Ten of these hold the two plates of a drone's hub 64 mm apart, which makes 1,000 a year. Eight are screwed down onto M4 steel studs that stand 9.5 mm above the lower plate and also hold the legs; the other two take an M4 screw from below. At the top, an M4 screw comes 7.5 mm through the upper plate and is tightened to 2 N m, about 2.5 kN of pull, while the post must not turn on its stud. The nearest other post is 20 mm away between centres. The hub is opened for repairs, so the joints must bear being undone many times.

A plain round post could not be held once the upper plate is on, so this one ends in a hexagon, 7 mm across flats and 6 mm high. It stands at the top, where a thin spanner reaches it from the side, and it also drives the post onto its stud.

The post is an 8 mm bright bar, faced to 64 mm and tapped M4 at both ends; the mill then cuts the flats. Each thread is 11 mm deep, so neither the 9.5 mm stud nor the 7.5 mm screw bottoms before the plates are clamped.

The hexagon's end face, less the plate's 4.2 mm hole, has about 28 mm². Under 2.5 kN it presses with some 88 MPa. I choose 7075-T6 because its harder threads stand repeated opening better than a softer alloy's. Anodising protects it from spray.

CAD program (CadQuery, mm):

```python
"""Hub post. Tapped at both ends. Its hexagon drives it, and holds it while the screw in its top is turned."""

import math
import cadquery as cq

PITCH = {3: 0.5, 4: 0.7, 5: 0.8, 6: 1}  # metric coarse threads
HUB_LOW = -30
HUB_HIGH = 34
POST_D, POST_H, POST_TAP, POST_FLATS, POST_HEX_H = 8, HUB_HIGH - HUB_LOW, 11, 7, 6


def tapped(d, depth):
    """A blind thread, drilled three pitches deeper. The hole ends in the drill's point."""
    drill = d - PITCH[d]
    drilled = depth + 3 * PITCH[d]
    point = drill / 2 / math.tan(math.radians(59))
    return (
        cq.Workplane("XZ")
        .polyline([
            (0, 0),
            (d / 2, 0),
            (d / 2, depth),
            (drill / 2, depth),
            (drill / 2, drilled),
            (0, drilled + point),
        ])
        .close()
        .revolve(360, (0, 0, 0), (0, 1, 0))
    )


tap = tapped(4, POST_TAP)
hexagon = (
    cq.Workplane("XY", origin=(0, 0, POST_H))
    .circle(POST_D)
    .polygon(6, 2 * POST_FLATS / 3**0.5)
    .extrude(-POST_HEX_H)
)

result = (
    cq.Workplane("XY")
    .circle(POST_D / 2)
    .extrude(POST_H)
    .cut(tap)
    .cut(tap.mirror("XY").translate((0, 0, POST_H)))
    .cut(hexagon)
)
```
